One key should lock both drawers of a tool cabinet for the road. The key turns an eccentric disc; this part passes the movement to the drawers.

Heights are from the floor, distances inward from the cabinet side's inner face.
- Disc: 32 mm diameter, 6 mm thick, centre 29.5 mm in and 497 mm up. A quarter turn ends 9.9 mm lower.
- Drawer sides start 12.7 mm in, with top edges at 457 and 350 mm. Each has a notch 9 mm wide and 15 mm deep.
- Slide rails travel past, up to 4.7 mm from the cabinet's side.
- A flange overhead is at 522 mm.
- Plastic guides steer the part and back it to within 1 mm of the drawers.
- A full drawer of 25 kg pulls with 123 N at 0.5 g.
- 25 a year.

The movement is straight down by 9.9 mm, so a flat bar with a fork and two fingers does it, with no linkage. I cut it in one piece from 4 mm S235 and paint it.

The upright must live between the cabinet's side and the passing rails, a space of 4.7 mm. I make it 4 mm wide, 0.3 mm off the side, which leaves 0.4 mm to the rails.

The fork's jaws are 32.3 mm apart, so the disc turns freely and still drives the bar both ways. Its top is at 521 mm, just under the flange.

Each finger is 10 mm high, waits 1.5 mm above its drawer and drops 8.4 mm into the notch. It reaches 8 mm past the drawer's outer face. The guide backs it almost up to the drawer, so the 123 N acts as shear on 40 mm², about 3 MPa.

The model, in FreeCAD:

```python
"""Lock bar. x runs outward from the cabinet's middle, so the side's inner face is at x = 184.5; y is from the bar's front face and z from the floor."""

import math
import FreeCAD as App
import Part
from FreeCAD import Vector

CABINET_HALF = 186
CABINET_T = 1.5
DRAWER_PITCH = 107
DRAWER_SIDE = 84
DRAWER_Z = [415 - k * DRAWER_PITCH for k in range(2)]  # of their grips and slides
CABINET_LOCK = (160, 492)
TONGUE_D = 32
TONGUE_THROW = 7
LOCK_BAR_T = 4
GUIDE_Z = 23
LOCK_BAR_X = CABINET_HALF - CABINET_T - 0.3 - LOCK_BAR_T  # the slides' rails pass inside it
DRAWER_SLIDE_DEEP = 12.7
DRAWER_HALF = CABINET_HALF - CABINET_T - DRAWER_SLIDE_DEEP
SIDES = (-1, 1)


def polar(r, degrees):
    return r * math.cos(math.radians(degrees)), r * math.sin(math.radians(degrees))


def block(xs, ys, zs):
    return Part.makeBox(abs(xs[1] - xs[0]), abs(ys[1] - ys[0]), abs(zs[1] - zs[0]),
                        Vector(min(xs), min(ys), min(zs)))


TONGUE_AT = polar(TONGUE_THROW, 135)
levels = DRAWER_Z

middle, jaw, span = CABINET_LOCK[1] + TONGUE_AT[1], TONGUE_D / 2 + 0.15, (0, LOCK_BAR_T)
bar = block((LOCK_BAR_X, LOCK_BAR_X + LOCK_BAR_T), span, (levels[-1] + GUIDE_Z, middle + jaw + 8))
arms = []
for side in SIDES:
    arms.append(block((CABINET_LOCK[0] - TONGUE_D / 2, LOCK_BAR_X), span, [middle + side * z for z in (jaw, jaw + 8)]))
for z in levels:
    arms.append(block((DRAWER_HALF - 8, LOCK_BAR_X), span, [z + DRAWER_SIDE / 2 + up for up in (1.5, 11.5)]))

result = bar.multiFuse(arms).removeSplitter()
Part.show(result)
```
